Front end cap of an air cylinder: it closes the barrel, guides the rod and carries the mounting. Origin at the mounting face's centre, Z inward, port side +Y.

- Barrel: 40 mm bore, 44 mm outside, ends at Z 26; O-ring 36 × 2.
- Four sleeve nuts on a 38 mm square: heads 11.7 × 6, flush; shanks 9 × 19.5; 4.2 kN each.
- Customer's flange: 35 d11 boss, at least 4 long.
- Rod 15.96; pressed bush 20 × 16; snap-in seal 16 × 24 × 8.5, bead 26.2.
- Cushion seal 20 × 28 × 5. A 20 mm sleeve enters it, its nose reaching Z 11 plus 1.3 overrun; cushion about 18 mm.
- Piston buffer stops at Z 34.5.
- At Y 27.5: G1/4 port at X −5.5, Z 13; cushion needle M4 × 0.5 with 4 × 1 O-ring at X 10.8, Z 17, under a 10 × 2.5 pressed retainer.

10 bar, proof 15. Hosed daily. 3,000 yearly.

Investment casting in 316 gives the outline: a 46 mm hub, four R8.5 lobes round the nuts and a flat port face, 55 mm across. The fits are then turned and drilled.

A 39.92 mm spigot reaches Z 34.5, where the buffer lands. Its 36.8 mm groove squeezes the 2 mm O-ring by 20%. Nut seats are 12 mm wide and 6 deep, leaving 2.5 mm of lobe.

The bush ends at Z 8.5, so the sleeve's nose stays 2.5 mm off it, or 1.2 mm with the overrun. The rod seal sits in a 32.5 mm nose. At 15 bar it is pushed out with 251 mm² × 1.5 MPa = 377 N, so its bead locks in a 26.4 mm groove.

The cushion seal's groove lies at Z 27.5 to 33, near the mouth, to give the sleeve its 18 mm. A 2 mm drilling takes trapped air to the needle. Only 0.85 mm of metal separates it from that groove, so its position needs care.

The model, in CadQuery:

```python
"""Front cap."""

from math import hypot, radians, tan
import cadquery as cq

BORE = 40
EDGE = 0.5  # usual chamfer
SMALL_EDGE = 0.3
DRILL_POINT = 118
G14 = (13.157, 1.337)  # ISO 228 G1/4: diameter, pitch
CAP_W = 55
CAP_L = 26
CAP_HUB_D = 46
TIE_PITCH = 38  # ISO 15552 TG
LOBE_R = (CAP_W - TIE_PITCH) / 2
LOBE_FILLET = 3
BOSS_D = 34.9  # ISO 15552 B, 35 d11
FRONT_BOSS_L = 5.5
NOSE_D, NOSE_L = 32.5, 17
NOSE_EDGE = 0.8
SPIGOT_D, SPIGOT_L = 39.92, 8.5
SPIGOT_END = CAP_L + SPIGOT_L
SPIGOT_GROOVE = (36.8, 29, 31.7)  # diameter, from, to
CUSHION_BORE = 24
CUSHION_GROOVE = (28, 27.5, 33)
FRONT_FLOOR = 8.5
BUSH_D, BUSH_L = 20, 16  # ISO 2795 bush
ROD_HOLE = 17
SEAL_BORE, SEAL_DEPTH = 24, 8.5  # housing of the rod seal
SEAL_GROOVE = (26.4, -14.65, -12.5)  # for the seal's bead, which bears 377 N at the proof pressure of 15 bar
NUT_HOLE = 9.3
NUT_SEAT_D, NUT_SEAT_DEPTH = 12, 6
PORT_IN, PORT_ASIDE = 13, -5.5  # from the mounting face, and across the cylinder
PORT_DRILL, PORT_DRILL_DEPTH, PORT_TAP_DEPTH = 11.8, 11.8, 9.5
PORT_MOUTH = 13.8
PORT_PASSAGE = 7
NEEDLE_IN, NEEDLE_ASIDE = 17, 10.8
RETAINER_D = 10
RETAINER_L = 2.5
GLAND_LEAD = (0.7, 0.6)  # cone that leads a needle's O-ring into its bore: wider by, length
NEEDLE_GLAND, NEEDLE_GLAND_DEPTH = 5.5, 8.6  # the O-ring's bore lies above the thread, so the ring never meets a crest
NEEDLE_THREAD = (4, 0.5)
NEEDLE_BORE, NEEDLE_BORE_DEPTH, NEEDLE_TAP_DEPTH = 3.5, 17.3, 14.8  # the tap goes 3.7 pitches past the shut needle's thread
BLEED_D, BLEED_Y = 2, 11.6  # drilling from the chamber to the needle, and the needle's seat
SEAT_DRILL_DEPTH = 24


def point_length(d):
    """Length of a drill's point."""
    return d / 2 / tan(radians(DRILL_POINT / 2))


NEEDLE_THREAD_TOP = NEEDLE_GLAND_DEPTH + point_length(NEEDLE_GLAND - NEEDLE_THREAD[0])
NEEDLE_SEAT_DEPTH = NEEDLE_BORE_DEPTH + point_length(NEEDLE_BORE - BLEED_D)


def turned(points, plane="XZ"):
    """Round piece, from the (diameter, height) points of its half section."""
    return cq.Workplane(plane).polyline([(d / 2, z) for d, z in points]).close().revolve(360, (0, 0), (0, 1))


def groove(outer, sizes):
    """Ring that cuts a groove (diameter, from, to) that opens toward the diameter outer."""
    d, start, end = sizes
    return turned([(d, start), (outer, start), (outer, end), (d, end)])


def lead_in(d, edge=EDGE):
    """Mouth of a hole, as (diameter, depth) points."""
    return [(0, 0), (d + 2 * edge, 0), (d, edge)]


def gland_mouth(d, z, way):
    """Lead-in of an O-ring's bore, whose mouth is at z; way is 1 or -1, into the bore."""
    return [(d + GLAND_LEAD[0], z), (d, z + way * GLAND_LEAD[1])]


def side_plane(aside, z):
    """Plane of a hole in the port face, with y into the cap."""
    return cq.Plane(origin=(aside, CAP_W / 2, z), xDir=(1, 0, 0), normal=(0, 0, -1))


def is_root(edge):
    """Whether an upright edge lies where a lobe meets the hub."""
    c = edge.Center()
    return abs(hypot(c.x, c.y) - CAP_HUB_D / 2) < 0.01 and abs(c.x * c.y) > 1


SPIGOT = [(SPIGOT_D, CAP_L), (SPIGOT_D, SPIGOT_END - EDGE), (SPIGOT_D - 2 * EDGE, SPIGOT_END)]
CUSHION_MOUTH = [(CUSHION_BORE + 2 * SMALL_EDGE, SPIGOT_END), (CUSHION_BORE, SPIGOT_END - SMALL_EDGE)]
FRONT_BOSS = [(NOSE_D - 2 * NOSE_EDGE, -NOSE_L), (NOSE_D, -NOSE_L + NOSE_EDGE), (NOSE_D, -FRONT_BOSS_L),
              (BOSS_D - 2 * NOSE_EDGE, -FRONT_BOSS_L), (BOSS_D, -FRONT_BOSS_L + NOSE_EDGE), (BOSS_D, 0)]
BUSH_SEAT = [(CUSHION_BORE, FRONT_FLOOR), (BUSH_D + 2 * EDGE, FRONT_FLOOR), (BUSH_D, FRONT_FLOOR - EDGE),
             (BUSH_D, FRONT_FLOOR - BUSH_L), (ROD_HOLE, FRONT_FLOOR - BUSH_L)]
SEAL_SEAT = [(SEAL_BORE + 2 * EDGE, -NOSE_L), (SEAL_BORE, -NOSE_L + 2 * EDGE), (SEAL_BORE, SEAL_DEPTH - NOSE_L), (ROD_HOLE, SEAL_DEPTH - NOSE_L)]

port_hole = [(0, 0), (PORT_MOUTH, 0), (G14[0], (PORT_MOUTH - G14[0]) / 2), (G14[0], PORT_TAP_DEPTH), (PORT_DRILL, PORT_TAP_DEPTH),
             (PORT_DRILL, PORT_DRILL_DEPTH), (PORT_PASSAGE, PORT_DRILL_DEPTH + point_length(PORT_DRILL - PORT_PASSAGE)),
             (PORT_PASSAGE, CAP_W / 2), (0, CAP_W / 2)]
needle_hole = [*lead_in(RETAINER_D, SMALL_EDGE), (RETAINER_D, RETAINER_L), *gland_mouth(NEEDLE_GLAND, RETAINER_L, 1), (NEEDLE_GLAND, NEEDLE_GLAND_DEPTH),
               (NEEDLE_THREAD[0], NEEDLE_THREAD_TOP), (NEEDLE_THREAD[0], NEEDLE_TAP_DEPTH),
               (NEEDLE_BORE, NEEDLE_TAP_DEPTH), (NEEDLE_BORE, NEEDLE_BORE_DEPTH), (BLEED_D, NEEDLE_SEAT_DEPTH),
               (BLEED_D, SEAT_DRILL_DEPTH), (0, SEAT_DRILL_DEPTH + point_length(BLEED_D))]
nut_hole = turned([*lead_in(NUT_SEAT_D, SMALL_EDGE), (NUT_SEAT_D, NUT_SEAT_DEPTH), (NUT_HOLE, NUT_SEAT_DEPTH),
                   (NUT_HOLE, CAP_L - SMALL_EDGE), (NUT_HOLE + 2 * SMALL_EDGE, CAP_L), (0, CAP_L)]).val()
nut_holes = cq.Workplane("XY").rarray(TIE_PITCH, TIE_PITCH, 2, 2).eachpoint(lambda loc: nut_hole.moved(loc))
bleed = (
    cq.Workplane("XY", origin=(NEEDLE_ASIDE, BLEED_Y, NEEDLE_IN))
    .circle(BLEED_D / 2)
    .extrude(SPIGOT_END - NEEDLE_IN)
)

# Hub, four corner lobes and the flat port face
outline = (
    cq.Sketch()
    .circle(CAP_HUB_D / 2)
    .rarray(TIE_PITCH, TIE_PITCH, 2, 2)
    .circle(LOBE_R)
    .reset()
    .push([(0, TIE_PITCH / 2)])
    .rect(TIE_PITCH, 2 * LOBE_R)
    .reset()
    .clean()
)

part = cq.Workplane("XY").placeSketch(outline).extrude(CAP_L)
part = part.edges("|Z").filter(is_root).fillet(LOBE_FILLET)
part = part.faces("<Z or >Z").edges().chamfer(EDGE)

inside = BUSH_SEAT + SEAL_SEAT[::-1]
result = (
    part
    .union(turned([(0, -NOSE_L), *FRONT_BOSS, (0, 0)]))
    .union(turned([(0, CAP_L), *SPIGOT, (0, SPIGOT_END)]))
    .cut(groove(BORE, SPIGOT_GROOVE))
    .cut(turned([(0, SPIGOT_END), *CUSHION_MOUTH, *inside, (0, -NOSE_L)]))
    .cut(groove(CUSHION_BORE, CUSHION_GROOVE))
    .cut(nut_holes)
    .cut(turned(port_hole, side_plane(PORT_ASIDE, PORT_IN)))
    .cut(turned(needle_hole, side_plane(NEEDLE_ASIDE, NEEDLE_IN)))
    .cut(bleed)
    .cut(groove(SEAL_BORE, SEAL_GROOVE))
)
```
